This is the square cover on the room side of a bathroom door lever. It carries the lever's turning sleeve, return spring and end stops. Datum: front face z = 0, z toward the door, on the lever's axis.

- Door face at z = 12. Cover its 54 mm bore and stay centred in it, within 75 mm square.
- A 20 mm journal turns on the axis, with room for bearings up to z = 15. At the front it runs in a bush: 23.8 mm outside, narrowing 1 degree a side, 4 mm deep, with a 25.4 mm flange on the front face. Tilt loads each bearing with 1,100 N.
- Spring coil from z = 3.6 to 14.8, outside 32.4 mm, inside closing to 28.3 mm. Its legs, at z = 4.4 and 14, straddle a fixed 8 mm width beyond y = 21.6.
- M4 countersunk screws at x = ±21.5, with 9 mm heads, flush.
- A lever plate at z = 15.2 to 17.7 stops against 8.2 mm rounds at the same centres, with 650 N.
- Humid room; 100,000 a year.

The rose needs a smooth face in front and a crowd of bosses behind, so I die cast it in zinc and powder coat it, with the fits masked. A 65 mm square leaves 5.5 mm of cover round the bore. The shell is 2 mm thick, with 1.2 mm ribs behind.

A 53.6 mm ring reaches 1.5 mm into the bore and centres the rose. The bearing boss is 27.7 mm across at its foot, which leaves the wound-up spring 0.3 mm a side. The spring lug is two cheeks. Each is placed so that, despite the draft, its face is 4 mm off centre at the height of its own leg.

The screw bosses rise to z = 17.7 and double as end stops. A web ties each one to the ring, to back it against the 650 N. The bush seat opens to the front and the rear bearing to the back, so the die needs no side core there.

The model, in CadQuery:

```python
"""Inside rose."""

from math import asin, degrees, radians, tan
import cadquery as cq

door_bore = 54
play = 0.1
least_draft, wall_draft, root_r = 0.6, 1.8, 0.4
rose_w, rose_depth, rose_wall, rose_r, edge_r = 65, 12, 2, 1.3, 0.8
rib_t, rib_top, rib_pitch = 1.2, 10.5, 14  # ribs behind the rose
ring_d, ring_wall, ring_top = door_bore - 0.4, 1.3, 13.5  # centres the rose in the door
boss_d, boss_top, seat_d, seat_depth = 27.7, 15, 24, 9.5  # bearing boss and bush seat
post_pitch, post_boss_d, post_boss_top = 43, 8.2, 17.7  # the post bosses also stop the lever
spring_lug_w, spring_lug_y, cheek_t = 8, 21.6, 2.4  # fixed lug between the spring's legs
spring_seat_d, spring_seat_z = 35, 3.5
journal_d = 20
return_wire, return_d, return_turns, return_pitch = 1.6, 30.8, 5, 1.9  # return spring
return_z = 4.4
leg_bend = 3.2
screw_head_d = 9
screw_hole = 4.5
screw_sink = (screw_head_d - screw_hole) / 2
leg_x = (spring_lug_w + return_wire) / 2
leg_lead = degrees(asin((leg_x - leg_bend) / (return_d / 2 + leg_bend)))  # wrap beyond whole turns, at each end
return_rise = return_pitch * (return_turns + leg_lead / 180)
post_places = [(-post_pitch / 2, 0), (post_pitch / 2, 0)]


def lean(length, angle=least_draft):
    """How far a drafted wall moves over a length."""
    return length * tan(radians(angle))


def turned(*profile):
    """A body of revolution about z, from (radius, z) points."""
    return cq.Workplane("XZ").polyline(profile).close().revolve()


def cored(d, start, end, angle=least_draft):
    """A drafted cylinder about z: d at its start, narrowing toward its end."""
    return turned((0, start), (d / 2, start), (d / 2 - lean(abs(end - start), angle), end), (0, end))


def drafted(faces, start, end, angle=least_draft):
    """Drafted blocks: the outlines of the faces at their start, narrowing toward their end."""
    blocks = []
    for face in faces:
        outline = face.outerWire()
        far = outline.offset2D(-lean(abs(end - start), angle), "intersection")[0]
        blocks.append(
            cq.Solid.makeLoft(
                [outline.moved(cq.Location((0, 0, start))), far.moved(cq.Location((0, 0, end)))]
            )
        )
    return cq.Workplane().newObject(blocks)


def rounded_square(w, r):
    return cq.Sketch().rect(w, w).vertices().fillet(r)


def spring_lug():
    """The lug's two cheeks with their root fillets, on a pad that sinks into the floor."""
    cheek_l = (ring_d - ring_wall) / 2 - spring_lug_y
    # each leg of the spring lies on one cheek, at its own height
    cheek_places = [
        (side * ((spring_lug_w - cheek_t) / 2 + lean(z - rose_wall, wall_draft)), spring_lug_y + cheek_l / 2)
        for side, z in ((1, return_z), (-1, return_z + return_rise))
    ]
    cheek_outlines = cq.Sketch().push(cheek_places).rect(cheek_t, cheek_l).reset()
    cheeks = (
        cq.Workplane("XY", origin=(0, 0, rose_wall))
        .placeSketch(cheek_outlines)
        .extrude(boss_top - rose_wall, taper=wall_draft)
    )
    pad_w, pad_y, pad_l = 10, 20, 6.7
    pad = cq.Workplane("XY", origin=(0, pad_y, rose_wall / 2)).box(
        pad_w, pad_l, rose_wall / 2, centered=(True, False, False)
    )
    roots = cq.selectors.BoxSelector(
        (-pad_w / 2 + 0.1, pad_y + 0.1, rose_wall - 0.1),
        (pad_w / 2 - 0.1, pad_y + pad_l - 0.1, rose_wall + 0.1),
    )
    return pad.union(cheeks).edges(roots).fillet(root_r)


def rose_shell():
    inner, r = rose_w - 2 * rose_wall, ring_d / 2
    rose = drafted(rounded_square(rose_w, rose_r), rose_depth, 0, 1)
    rose = rose.faces("<Z").edges().fillet(edge_r)
    rose = rose.cut(drafted(rounded_square(inner + 0.5, edge_r), rose_depth, rib_top, wall_draft))

    pockets = (  # between the ribs
        cq.Sketch()
        .rect(inner, inner)
        .circle(r + 0.2, mode="s")
        .rarray(1, rib_pitch, 1, 3)
        .rect(inner, rib_t, mode="s")
        .reset()
        .rarray(rib_pitch, 1, 3, 1)
        .rect(rib_t, inner, mode="s")
        .reset()
        .rect(2 * inner, rib_t, 45, mode="s")
        .rect(2 * inner, rib_t, -45, mode="s")
    )
    pockets = [face.fillet2D(1, face.Vertices()) for face in pockets]
    rose = rose.cut(drafted(pockets, rib_top, rose_wall, wall_draft))

    # centring ring, bearing boss, post bosses and spring lug
    rose = (
        rose.union(cored(ring_d, rib_top, ring_top, wall_draft))
        .cut(cored(ring_d - 2 * ring_wall, ring_top, rose_wall, wall_draft))
        .union(cored(boss_d, rose_wall, boss_top, wall_draft))
        .union(cored(spring_seat_d, rose_wall, spring_seat_z, wall_draft))
    )
    post_l = r - ring_wall / 2 - post_pitch / 2
    post_outline = (
        cq.Sketch()
        .push([(post_pitch / 2, 0)])
        .circle(post_boss_d / 2)
        .reset()
        .push([(post_pitch / 2 + post_l / 2, 0)])
        .rect(post_l, post_boss_d)
        .reset()
        .clean()
    )
    post = drafted(post_outline, post_boss_top, rose_wall, -wall_draft)
    rose = rose.union(post).union(post.rotate((0, 0, 0), (0, 0, 1), 180))
    rose = (
        rose.faces("|Z")
        .filter(lambda face: abs(face.Center().z - rose_wall) < 1e-3)
        .edges()
        .fillet(root_r)
    )
    rose = rose.union(spring_lug())

    # bush seat and rear bearing
    return rose.cut(cored(seat_d, 0, seat_depth, 1)).cut(
        cored(journal_d + 3 * play, seat_depth, boss_top, -1)
    )


rose = rose_shell()
for x, y in post_places:  # countersunk screw holes
    rose = rose.cut(cored(screw_head_d, 0, screw_sink, 45).translate((x, y, 0)))
    rose = rose.cut(cored(screw_hole, screw_sink, post_boss_top, -1).translate((x, y, 0)))

result = rose
```
